A rotary vane actuator has a housing in two halves. This one takes the air ports and carries the stop ring behind it. Distances run rearward from the seam, angles from the top.

- Chamber: 35 mm bore, 14.5 mm deep. Beyond it a pressed ring 18 × 4 mm, a bearing 16 × 5 mm and an 8 mm shaft.
- Rear face at 21.5 mm. The stop ring has three lugs, 7.6 mm wide and 5.5 mm deep, at 60, 180 and 300 degrees, each with an M4 screw on a 43 mm circle reaching 10.5 mm beyond the lug. Its bore is 36.5 mm. In it a lever swings with the shaft, its hub 3.5 mm behind the rear face; from 11.2 mm off the axis outward, the lever's broad end comes within 0.6 mm of that face.
- Three M4 × 25 screws at 0, 120 and 240 degrees join the halves, heads 7 × 4 mm; they need 9 mm in the front half. Dowels of 3 mm at 90 and 270.
- Two 4.3 mm pegs, 2 mm long, 13 mm below the axis, 9.6 mm apart.
- Two M5 ports underneath, 14 mm apart, 7.5 mm from the seam, on a face 25 mm from the axis.
- 1.0 MPa, proof 1.5; 8.6 N m from the ring; 510 N on the bearing.
- 10,000 a year.

Lug notches, screw-head recesses and a port pad all come free in a die casting, so the part is cast in A380. The chamber and both seats are turned together, and the casting is impregnated after cutting.

A notch deep enough for a lug also sinks a screw head, so six equal notches, 8 mm wide and 5.5 mm deep, serve both. Their floors lie 16 mm from the seam, 1.5 mm beyond the chamber's end. That also puts a 25 mm screw 9 mm into the front half.

The bearing's seat ends in a boss 3.2 mm high, inside the ring's bore and 0.3 mm short of the lever's hub. A ring-shaped recess 3 mm deep takes metal out of the 7 mm rear wall, so it cools more evenly.

Each port is threaded for 4.8 mm, then narrows to a 2.5 mm hole into the chamber. The ring's screw at 180 degrees passes between the ports with 2.5 mm of metal on each side. Its hole is blind and ends 2.7 mm short of the seam.

CAD program (FreeCAD, mm):

```python
"""Rear body. Origin at the seam, on the shaft's axis; Z points rearward and X up.

BODY_L, PAD_TO and the names in _AT are measured from the front half's front face, 18.5 before the seam.
"""

import FreeCAD as App
import Part
from FreeCAD import Vector
from math import cos, radians, sin, tan

ORIGIN, X, Z = Vector(0, 0, 0), Vector(1, 0, 0), Vector(0, 0, 1)
SIDES = (1, -1)  # right and left, seen from the output end
BODY_D = 50
BODY_L = 40
SEAM_AT = 18.5
REAR_L = BODY_L - SEAM_AT
BOLT_R = 43 / 2
SCREW_ANGLES = (0, 120, 240)
LUG_ANGLES = (60, 180, 300)
NOTCH_W, NOTCH_DEPTH, NOTCH_FLARE = 8, 5.5, 0.7
EDGE = 0.3
CAST_DRAFT = 0.7
CORE_DRAFT = 2
M5 = 5
M5_CORE = 4.2
M4, M4_CORE, M4_CLEAR = 4, 3.3, 4.3
SOCKET_D = 21
BORE_D, CHAMBER_L, CHAMBER_AT = 35, 30, 18
FRONT_DEPTH = CHAMBER_L / 2 + SEAM_AT - CHAMBER_AT
REAR_DEPTH = CHAMBER_L - FRONT_DEPTH
MOUTH_ANGLE, MOUTH_L = 5, 0.3  # the bore's edge at the seam is only just broken, since the rubber lips in the chamber seal across it
LEAD_IN, LEAD_IN_L = 15, 0.5  # degrees and length, at the mouth of the bearing's seat
BOSS_D = SOCKET_D - 0.04
REAR_BOSS_H = 3.2
SHAFT_HOLE = 8.5
BEARING_D, BEARING_W, BEARING_ROOM = 16, 5, 0.05
SHOULDER_D, SHOULDER_RELIEF = 14, 0.2  # touches the outer ring only
BACKUP_D = 18
BACKUP_L = 4
SEAT_DEPTH = BACKUP_L + BEARING_ROOM + BEARING_W  # from the end wall
RING_THREAD_L = 12
TAP_ROOM = 1.3
CORING_R, CORING_DEPTH = (11, 15.5), 3  # evens the rear wall
DOWEL_D = 3
DOWEL_ANGLES = (90, 270)
DOWEL_SLIP = 3.02
DOWEL_HOLE_L = 5
PAD_W = 24
PAD_TO = 34.5
PAD_H = 25
PAD_LEAN = 8
PORT_AT, PORT_PITCH = 26, 14  # two ports M5 x 0.8 on the underside
PORT_THREAD_L, PORT_DRILL_L, ORIFICE_D = 4.8, 6.2, 2.5
PEG_X = 13
PEG_PITCH = 9.6
PEG_HOLE, PEG_HOLE_L, PEG_CHAMFER = 4.5, 2.2, 0.2


def polar(radius, angle):
    return radius * cos(radians(angle)), radius * sin(radians(angle))


def bolt_points(angles, z=0):
    return [Vector(*polar(BOLT_R, a), z) for a in angles]


def slope(length, angle):
    return length * tan(radians(angle))


def outline(points):
    """A closed wire through the points."""
    return Part.makePolygon(points + points[:1])


def turned(points):
    """A half section (radius, z), revolved about the shaft's axis."""
    section = Part.Face(outline([Vector(r, 0, z) for r, z in points]))
    return section.revolve(ORIGIN, Z, 360)


def rim_slots(z, width, depth, flare, angles):
    """Round-ended slots from the bolt circle out through the rim."""
    bottom, top = width / 2, width / 2 + slope(depth, flare)
    end = Part.makeCone(bottom, top, depth, ORIGIN, Z, 180).rotated(ORIGIN, Z, 90)
    profile = outline([Vector(0, -bottom, 0), Vector(0, bottom, 0), Vector(0, top, depth), Vector(0, -top, depth)])
    slot = end.fuse(Part.Face(profile).extrude(X * width)).translated(Vector(BOLT_R, 0, z))
    return [slot.rotated(ORIGIN, Z, a) for a in angles]


def chamber_wall(depth):
    """From the seam inward, as (radius, depth): the bore and its end wall."""
    bore = BORE_D / 2
    return [(bore + slope(MOUTH_L, MOUTH_ANGLE), 0), (bore, MOUTH_L), (bore, depth)]


def seat_wall(depth):
    """From the end wall inward: the back-up ring's seat and step, the bearing's seat and shoulder."""
    step, floor = depth + BACKUP_L, depth + SEAT_DEPTH
    return [(BACKUP_D / 2, depth), (BACKUP_D / 2, step), (BEARING_D / 2 + slope(LEAD_IN_L, LEAD_IN), step), (BEARING_D / 2, step + LEAD_IN_L),
            (BEARING_D / 2, floor), (SHOULDER_D / 2, floor), (SHOULDER_D / 2, floor + SHOULDER_RELIEF), (SHAFT_HOLE / 2, floor + SHOULDER_RELIEF)]


def half_section(length, depth, boss):
    """A body half from the seam outward: chamber, seats and boss."""
    # The finely turned seam faces close without a gasket, on a printed film of anaerobic flange sealant. Only the three body screws
    # and two dowels cross the seam; the land beside the screws, where they press hardest, is 1.8 wide. Each half is resin-impregnated once cut
    rim, end = BODY_D / 2, BODY_D / 2 - slope(length, CAST_DRAFT)
    outside = [(SHAFT_HOLE / 2, length + boss), (BOSS_D / 2 - EDGE, length + boss), (BOSS_D / 2, length + boss - EDGE), (BOSS_D / 2, length),
               (end - EDGE, length), (end, length - EDGE), (rim - slope(EDGE / 2, CAST_DRAFT), EDGE / 2), (rim - EDGE / 2, 0)]
    return chamber_wall(depth) + seat_wall(depth) + outside


def pad_outline(z):
    """The port pad under the body, at height z above the seam."""
    outer = PAD_W / 2 - slope(z, CAST_DRAFT) / cos(radians(PAD_LEAN))
    inner = outer + slope(5, PAD_LEAN)
    return outline([Vector(5 - PAD_H, -inner, z), Vector(5 - PAD_H, inner, z), Vector(-PAD_H, outer, z), Vector(-PAD_H, -outer, z)])


NOTCH_STEPS = ((NOTCH_DEPTH, CORE_DRAFT), (NOTCH_FLARE, 45))  # depth and side angle of a notch and of its flared mouth
PEG_POINTS = [Vector(-PEG_X, s * PEG_PITCH / 2, REAR_DEPTH) for s in SIDES]
PORT_POINTS = [Vector(-PAD_H, s * PORT_PITCH / 2, PORT_AT - SEAM_AT) for s in SIDES]


def coring():
    bottom, lean = REAR_L - CORING_DEPTH, slope(CORING_DEPTH, 8)
    ring = turned([(CORING_R[0], REAR_L), (CORING_R[0] + lean, bottom), (CORING_R[1] - lean, bottom), (CORING_R[1], REAR_L)])
    corners = [e for e in ring.Edges if isinstance(e.Curve, Part.Circle) and abs(e.CenterOfMass.z - bottom) < 0.01]
    return ring.makeFillet(1.5, corners)


floor = REAR_L - NOTCH_DEPTH
body = turned(half_section(REAR_L, REAR_DEPTH, REAR_BOSS_H))
pad = Part.makeLoft([pad_outline(0), pad_outline(PAD_TO - SEAM_AT)], True, True)
body = body.fuse(pad).removeSplitter()
for depth, flare in NOTCH_STEPS:
    body = body.cut(rim_slots(REAR_L - depth, NOTCH_W, depth, flare, SCREW_ANGLES + LUG_ANGLES))
body = body.cut(coring())

for p in bolt_points(SCREW_ANGLES, -1):
    body = body.cut(Part.makeCylinder(M4_CLEAR / 2, REAR_L + 2, p))

for p in bolt_points(LUG_ANGLES, floor):
    body = body.cut(Part.makeCylinder(M4 / 2, RING_THREAD_L, p, -Z))
    body = body.cut(Part.makeCylinder(M4_CORE / 2, RING_THREAD_L + TAP_ROOM, p, -Z))

for p in bolt_points(DOWEL_ANGLES):
    countersink = DOWEL_D / 2 + EDGE
    body = body.cut(Part.makeCylinder(DOWEL_SLIP / 2, DOWEL_HOLE_L, p))
    body = body.cut(Part.makeCone(countersink, 0, countersink, p))

for p in PEG_POINTS:
    body = body.cut(Part.makeCylinder(PEG_HOLE / 2, PEG_HOLE_L, p))
    body = body.cut(Part.makeCone(PEG_HOLE / 2 + PEG_CHAMFER, PEG_HOLE / 2 - PEG_CHAMFER, 2 * PEG_CHAMFER, p))

for p in PORT_POINTS:
    body = body.cut(Part.makeCylinder(M5 / 2, PORT_THREAD_L, p, X))
    body = body.cut(Part.makeCylinder(M5_CORE / 2, PORT_DRILL_L, p, X))
    body = body.cut(Part.makeCylinder(ORIFICE_D / 2, PAD_H / 2, p, X))

result = body.removeSplitter()
Part.show(result)
```
